A mobile robot's chassis hangs on side arms that rock about steel pins. This part holds one pin, fixed, under the chassis. 300 are needed a year.

1. The chassis is a flat steel plate, 6.35 mm thick, which may be drilled; heads must not stand above it.
2. The pin's axis is level and lies 82 mm below the plate's underside.
3. The pin's shank is 20.05 mm in diameter and 40 mm long, and must not turn. Its 30 mm collar rests on the part's outer face.
4. The arm's middle is 17 mm outboard of that face and loads the pin with up to 540 N upward and 240 N fore and aft.
5. A castor swings about a vertical axis 92 mm behind the pin and 17 mm outboard of the face. It sweeps a radius of 66 mm, up to about the pin's height.

The pin sits far below the plate and the arm stands outboard, so both forces tip the part: 240 N on 82 mm gives about 20 N m at the joint, and 540 N at 39.5 mm from the block's middle about 21 N m. A solid block of aluminium 6061 takes this without welding. It is sawn from 101.6 x 50.8 mm flat bar to 45 mm and finished on the mill.

The 50.8 mm width leaves 15 mm of metal beside the bore, and its corner still clears the castor's sweep by nearly 3 mm with the arm level. The height leaves 9.6 mm under the bore. The pin is pressed into a 20 mm bore, with a 0.4 mm lead-in at its mouth, and is gripped over nearly all of its 40 mm.

Four M6 threads, 16 mm deep and 34 x 29 mm apart, take countersunk screws from above. Two 6 mm dowels between them fix the pin's direction and stop the block if a side load overcomes the screws' clamping.

The model, in FreeCAD:

```python
"""Bogie block. The origin lies on the pin's axis, 4.65 mm outboard of the block's outer face; z points outboard along the pin, and y up to the plate."""

import FreeCAD as App
import Part
from FreeCAD import Vector

PITCH = {2: 0.4, 2.5: 0.45, 3: 0.5, 4: 0.7, 5: 0.8, 6: 1, 8: 1.25, 12: 1.75}
DOWEL_GRIP = 0.03
LEAD_IN = 0.4
BRACKET_X = 160
HOUSING_X = 185
BRACKET_T = HOUSING_X - BRACKET_X
BOGIE_DROP = 82
BOGIE_BLOCK_H = 101.6
BUSH_ID = 20
BUSH_FLANGE = (30, 1.5)
END_PLAY = 0.15
PIN_COLLAR = 3
PIN_Z = (-BUSH_FLANGE[1] - END_PLAY, BRACKET_T + BUSH_FLANGE[1] + END_PLAY)
PIVOT_BLOCK, BLOCK_SCREWS, BLOCK_THREAD, DOWEL_DEPTH = (50.8, 45), (34, 29), 16, 8
BLOCK_FACE = PIN_Z[0] - PIN_COLLAR


def grid(w, h, at):
    """The corners of a w x h pattern in x and z; two points if one size is nought."""
    return [at + Vector(x, 0, z) for x in sorted({-w / 2, w / 2}) for z in sorted({-h / 2, h / 2})]


def drill(part, points, d, depth):
    """Holes into the part, from the points down along -y."""
    return part.cut([Part.makeCylinder(d / 2, depth, p, Vector(0, -1, 0)) for p in points])


def tap(part, points, d, depth):
    """Blind threads, with three pitches of drilled hole below them."""
    part = drill(part, points, d, depth)
    return drill(part, points, round(d - PITCH[d] + 0.01, 1), depth + 3 * PITCH[d])


def ream(part, points, d, depth):
    """Blind seats that grip a dowel, with a millimetre of drilled hole below them."""
    part = drill(part, points, d - DOWEL_GRIP, depth)
    return drill(part, points, d - 0.2, depth + 1)


side, long = PIVOT_BLOCK
high = BOGIE_BLOCK_H
top = Vector(0, BOGIE_DROP, BLOCK_FACE - long / 2)

holder = Part.makeBox(side, high, long, Vector(-side / 2, BOGIE_DROP - high, BLOCK_FACE - long))
holder = holder.cut(Part.makeCylinder(BUSH_ID / 2, long, Vector(0, 0, BLOCK_FACE - long)))
rim = [e for e in holder.Edges if isinstance(e.Curve, Part.Circle) and abs(e.CenterOfMass.z - BLOCK_FACE) < 1e-4]
holder = holder.makeChamfer(LEAD_IN, rim)
holder = tap(holder, grid(*BLOCK_SCREWS, top), 6, BLOCK_THREAD)
holder = ream(holder, grid(BLOCK_SCREWS[0], 0, top), 6, DOWEL_DEPTH)

result = holder
Part.show(result)
```
